- Hides the place where a robot's shoulder shaft leaves the chest, and keeps fingers out of it.
- Datum: the shaft's axis, and distances out from the robot's centreline.
- Shaft: 34 across, turning from -30° to 110° with the arm.
- Chest shell: its outside lies about 196 out at the axis, and leans in to 192.5 at 27.5 below it. Its notch is 38 wide round the shaft and open upward to a seam, 18.6 above the axis.
- Chest deck: fixed, it carries on above that seam, about 197 out.
- Arm: its inner face, 211 out at the nearest and bowed to 213 at 27.5 before and behind the axis, turns with the shaft and has a hole of 36.
- A fixed trim begins about 39 above the axis.
- Load: a finger or sleeve pressed against it.
- It must show no fastener. 240 a year.

The farthest corner of the notch lies 19 mm beside the axis and 18.6 above it, so 26.6 away. A disc of 55 mm, 27.5 in radius, just covers it and stays well below the trim.

The collar turns with shaft and arm, so it can sit close to the arm and needs its running gap only toward the chest. It spans 200 to 210.5 mm out. The gap to the chest is about 4 at the axis, 3 at the deck and 7.5 at the collar's foot, where the slot between notch and shaft is only 2 wide and stops a fingertip. The arm's face is 0.5 away at the nearest, and nearly 3 at the collar's front and back. The bore is 34.2, which leaves 0.1 all round for adhesive on the shaft, with no screw to see. Printed PA12 holds only about ±0.3 mm, so each bore is tried on a 34 mm shaft, and a tight one is sanded out to 34.2 before bonding.

I print it in PA12 and paint it to match its surroundings. Seen from the chest it is a plain face with a 1.5 mm round on the rim. Toward the arm, where nobody looks, a ring-shaped recess leaves walls of about 2.5 mm and saves some 40% of the powder.

The model, in FreeCAD:

```python
"""Shoulder collar. Z is the shaft's axis and points to the arm; z = 0 is the face toward the chest, 200 out from the robot's centreline."""

import FreeCAD as App
import Part
from FreeCAD import Vector

COVER = 2.5
COLLAR_D, COLLAR_X = 55, (200, 210.5)


def ring(inner, outer, bottom, top):
    """A ring about Z between two radii and two heights."""
    base = Vector(0, 0, bottom)
    return Part.makeCylinder(outer, top - bottom, base).cut(Part.makeCylinder(inner, top - bottom, base))


collar = ring(17.1, COLLAR_D / 2, 0, COLLAR_X[1] - COLLAR_X[0])
rim = [e for e in collar.Edges
       if isinstance(e.Curve, Part.Circle)
       and abs(e.Curve.Radius - COLLAR_D / 2) < 0.001
       and abs(e.Curve.Center.z) < 0.001]
collar = collar.makeFillet(1.5, rim)
collar = collar.cut(ring(19.5, COLLAR_D / 2 - COVER, 2.5, 12))

result = collar
Part.show(result)
```
